Please design the leg for a toy robot arm's tower. One piece must serve on the left and the right; we need 100,000 a year.

Take the foot's top face as datum. Two friction pins stand up from it, 40 mm apart, each with a 7 mm stud for a 7.2 mm hole. The leg's mid-plane passes through both. An upright post stands inboard, its face 5.1 mm from that plane. Two more such pins point out of the post into the leg, 15.1 and 35.1 mm up, directly above one foot pin (the front one on either side).

Other kit frames must plug on end to end: they have two 5 mm pegs at one end and two sockets at the other, 40 mm apart. The building grid is 10 mm and members are 9.8 mm thick. The arm weighs about 6.5 N loaded, but a child pushes pins in with up to 90 N. The outboard face is the one that's seen and handled.

The pins and the plug-on frames set a 40 mm square of hole centres, so the leg is a square frame of 49.8 mm, 9.8 mm thick, with a 30.2 mm opening. It is injection moulded in ABS, which is stiff and takes friction pins.

Two end sockets, 8.4 mm deep, take the foot's pins; a slide in the mould forms them. Two pegs stand on the opposite end. Fourteen holes follow the grid round the frame, symmetrically, so the post's pins find a hole on either side of the tower.

Ten of the holes are blind, 7.5 mm deep from the inboard face. That is enough for a 7 mm stud and leaves a smooth 2.3 mm skin outboard. Four go right through. Three-cornered pockets, 6 mm deep, thin the webs between the holes so that they don't sink. The two upright outboard edges are rounded to 3 mm for the hands, which thins the skin to 1.2 mm at the rim of the blind holes beside them.

CAD program (build123d, mm):

```python
"""Leg frame.

The origin is the middle hole of the top rail, at half the thickness and 45.1 mm above the foot's top face. x points down to the foot, z outboard.
"""

import functools
import math
from build123d import *

PITCH, GAP = 10, 0.2  # GAP is the play between two layers
BAR = PITCH - GAP  # section of every rod and frame
HALF = BAR / 2
DRAFT = 1
SLOPE, HOLE_SLOPE, POLISHED_SLOPE = (math.tan(math.radians(a)) for a in (DRAFT, 0.8, 0.3))  # HOLE_SLOPE is the draft of holes; the other two are not used here
HOLE = 7.2  # a plain bore, at its waist
MOUTH, MOUTH_DEPTH, LEAD_IN = 8, 0.8, 0.3  # recess for the pins' collars
PEG_LENGTH = 5
GRIP = 0.09
RIB_WIDTH, RIB_HEIGHT = 1, 0.1
SOCKET_DEPTH, BLIND_DEPTH = 8.4, 7.5
POCKET_Y = 3.7  # pockets end this far from a rod's middle
FRAME_SIDE = 2 * PITCH  # from a frame's middle to its long rails
FRAME_EDGE = 3  # radius of the long edges on the smooth face


def profile(*points):
    """A half section (radius, height) to revolve about z."""
    with BuildSketch(Plane.XZ) as section:
        Polygon(*points, align=None)
    return section.sketch


def turned(*points):
    with BuildPart() as body:
        revolve(profile(*points), Axis.Z)
    return body.part


def hole_r(depth):
    """Radius of a kit hole at a depth under its face."""
    return HOLE / 2 + (HALF - depth) * HOLE_SLOPE


HOLE_MOUTH = [(MOUTH / 2 + 0.18, -0.1), (MOUTH / 2 + 0.03, LEAD_IN), (MOUTH / 2, MOUTH_DEPTH), (hole_r(MOUTH_DEPTH), MOUTH_DEPTH)]


@functools.cache
def blind_hole(depth):
    """Its mouth is at the origin and opens toward +z. It only narrows, so a plain core pin draws out of it."""
    return turned((0, 0.1), *((r, -d) for r, d in HOLE_MOUTH), (hole_r(depth), -depth), (0, -depth))


def socket():
    return blind_hole(SOCKET_DEPTH)


@functools.cache
def through_hole():
    upper = [(r, HALF - d) for r, d in HOLE_MOUTH]
    return turned((0, HALF + 0.1), *upper, (HOLE / 2, 0), *((r, -z) for r, z in upper[::-1]), (0, -HALF - 0.1))


@functools.cache
def web_pocket(depth):
    """The three-cornered pocket between two holes and the side wall, sunk from z = HALF."""
    with BuildPart() as pocket:
        with BuildSketch(Plane.XY.offset(HALF)):
            Polygon((0, 1.7), (1.6, POCKET_Y), (-1.6, POCKET_Y), align=None)
        extrude(amount=-depth, taper=1)
    return pocket.part


def pocket_places(between, faces=(0, 180)):
    """between: (x, y, direction of the row) for each gap between two holes."""
    return [Pos(x, y) * Rot(0, 0, way + side) * Rot(0, face, 0) for x, y, way in between for side in (0, 180) for face in faces]


def plug_r(z):
    """Radius of what is tight in a kit hole, at z from midway between two layers."""
    return hole_r(z - GAP / 2) + GRIP / 2


@functools.cache
def rib_relief(root, tip):
    """What is taken off a stud to leave its four ribs; root and tip are the stud's radius and height at its two ends."""
    (root_r, low), (tip_r, high) = root, tip
    with BuildPart() as relief:
        revolve(profile((root_r - RIB_HEIGHT, low), (HALF, low), (HALF, high), (tip_r - RIB_HEIGHT, high)), Axis.Z)
        with BuildSketch(Plane.XY.offset(low)):
            add(cross(RIB_WIDTH, 2 * PITCH))
        extrude(amount=high - low, mode=Mode.SUBTRACT)
    return relief.part


@functools.cache
def plug(length):
    """A ribbed stud that follows the hole's draft, with a lead-in at its tip."""
    root = (plug_r(-0.6), -0.6)
    with BuildPart() as stud:
        revolve(profile((0, -0.6), root, (plug_r(length - 0.6), length - 0.6), (plug_r(length) - 0.45, length - 0.06), (0, length)), Axis.Z)
        add(rib_relief(root, (plug_r(length), length)), mode=Mode.SUBTRACT)
    return stud.part


PEG_CORE = (2.6, 3, 5.8)  # length, width and depth of the pocket in a peg's underside


@functools.cache
def peg():
    """Stands on a face at x = 0 toward +x."""
    with BuildPart() as stud:
        with Locations(Pos(GAP / 2, 0) * Rot(0, 90, 0)):
            add(plug(PEG_LENGTH))
        with BuildSketch(Plane.XY.offset(-plug_r(0))), Locations((PEG_LENGTH / 2 - 0.2, 0)):
            Rectangle(*PEG_CORE[:2])
        extrude(amount=PEG_CORE[2], taper=DRAFT, mode=Mode.SUBTRACT)
    return stud.part


@functools.cache
def cross(arm, d):
    with BuildSketch() as section:
        Rectangle(d + 1, arm)
        Rectangle(arm, d + 1)
        Circle(d / 2, mode=Mode.INTERSECT)
    return section.sketch


def frame_cells(cells):
    """The hole centres round a frame, without the two corners that hold its sockets."""
    end = (cells - 1) * PITCH
    rails = [(k * PITCH, y) for k in range(cells - 1) for y in (-FRAME_SIDE, FRAME_SIDE)]
    return rails + [(x, k * PITCH) for x in (0, end) for k in (-1, 0, 1)]


def frame_pockets(cells, faces):
    end = (cells - 1) * PITCH
    between = [((k + 0.5) * PITCH, y, 0) for k in range(cells - 2) for y in (-FRAME_SIDE, FRAME_SIDE)]
    between += [(x, y, 90) for x in (0, end) for y in (-PITCH / 2, PITCH / 2)]
    corners = [Pos(0, y * PITCH) * Rot(0, 0, 90) * Rot(0, face, 0) for y in (-1.5, 1.5) for face in faces]
    return pocket_places(between, faces) + corners


def frame_sockets(cells):
    return [Pos((cells - 1) * PITCH + HALF, y) * Rot(0, 90, 0) for y in (-FRAME_SIDE, FRAME_SIDE)]


@functools.cache
def frame_blank(cells):
    end = (cells - 1) * PITCH
    with BuildPart() as blank:
        with BuildSketch(), Locations((end / 2, 0)):
            Rectangle(end + BAR, 2 * FRAME_SIDE + BAR)
        extrude(amount=HALF, both=True, taper=DRAFT)
        with BuildSketch(), Locations((end / 2, 0)):
            Rectangle(end - BAR, 2 * FRAME_SIDE - BAR)
        extrude(amount=HALF, both=True, taper=-DRAFT, mode=Mode.SUBTRACT)
        with Locations(frame_sockets(cells)):
            add(socket(), mode=Mode.SUBTRACT)
    return blank.part


cells = 5
pierced = [(0, 0), (4 * PITCH, 0), (2 * PITCH, -FRAME_SIDE), (2 * PITCH, FRAME_SIDE)]

with BuildPart() as frame:
    add(frame_blank(cells))
    top = frame.faces().sort_by(Axis.Z)[-1]
    fillet(top.outer_wire().edges().filter_by(Axis.X), FRAME_EDGE)
    with BuildSketch(), Locations([p for p in pierced if p[1]]):
        Circle(HALF + 0.15)
    extrude(amount=HALF, taper=DRAFT)
    with Locations([Pos(-HALF, y) * Rot(0, 0, 180) for y in (-FRAME_SIDE, FRAME_SIDE)]):
        add(peg())
    with Locations(pierced):
        add(through_hole(), mode=Mode.SUBTRACT)
    with Locations([Pos(x, y, -HALF) * Rot(180, 0, 0) for x, y in frame_cells(cells) if (x, y) not in pierced]):
        add(blind_hole(BLIND_DEPTH), mode=Mode.SUBTRACT)
    with Locations(frame_pockets(cells, (180,))):
        add(web_pocket(6), mode=Mode.SUBTRACT)

result = frame.part
```
